An electron microscope's stage hangs on a vacuum door that slides forward on two horizontal rods, and each rod needs a part that keeps the door from being drawn off its end. Taking the rod's end face as datum, the rod is 16 mm in diameter with an axial M8 hole threaded 16 mm deep, and the door's bush, with a flange 24 mm across, must come to rest in the plane of that face. The door weighs about 30 kg and is pulled by hand, so allow a 1 kN knock on one rod; the part works in clean room air, must come off when the stage is removed, and is needed 200 times a year.

The stop has to catch a 24 mm flange and still unscrew, so I make it a disc with its own M8 stud. The disc is 25 mm across, which covers the whole flange, and its flat underside seats on the rod's end, putting the stop in the required plane.

A 1 kN knock pulls on the stud. Its weakest section is the thread relief, about 6.1 mm across: 1,000 / 29.5 = 34 MPa, which is low for stainless steel. The stud is 12 mm long, so it ends before the 16 mm of thread does. The disc is 6 mm thick, with a 1 mm chamfer on the outer edge that hands meet.

The disc and the stud share one axis, so the piece is turned from 303 bar, which cuts freely and needs no coating. The rim is plain, without flats, and grip alone is too little to tighten it: fingers give about 1 N·m, which clamps an M8 thread with 1 / (0.2 × 0.008) = 625 N, so a 1 kN knock would lift the disc off the rod's end, and repeated knocks could unscrew it and let the door off. The disc's outer face therefore has a hexagon socket 5 mm across flats and 3 mm deep, broached in the lathe, which leaves 3 mm of metal beneath it. A key at 5 N·m clamps the stop with about 3.1 kN, which puts 106 MPa on the relief. A knock brings that to 106 + 34 = 140 MPa at most, and 303 bears it, as it yields at about 190 MPa.

The part in CadQuery (millimetres):

```python
"""Guide stop."""

import cadquery as cq

PITCH = {2: 0.4, 2.5: 0.45, 2.9: 1.3, 3: 0.5, 4: 0.7, 4.2: 1.4, 5: 0.8, 6: 1, 8: 1.25, 10: 1.5, 12: 1.75}


def stud(d, shoulder, tip, pitch=None):
    """The profile of a male thread from its shoulder to the axis, with a relief and a chamfer."""
    step = (pitch or PITCH[d]) * (1 if tip > shoulder else -1)
    root = d / 2 - 0.75 * abs(step)
    return [(root, shoulder), (root, shoulder + 2 * step), (d / 2, shoulder + 2 * step), (d / 2, tip - 0.75 * step), (root, tip), (0, tip)]


stop = (
    cq.Workplane("XZ")
    .polyline([(0, 6), (11.5, 6), (12.5, 5), (12.5, 0), *stud(8, 0, -12)])
    .close()
    .revolve(360, (0, 0, 0), (0, 1, 0))
    .faces(">Z").workplane().polygon(6, 5 * 2 / 3**0.5).cutBlind(-3)  # socket for a 5 mm hexagon key, sized across its corners
)

result = stop
```
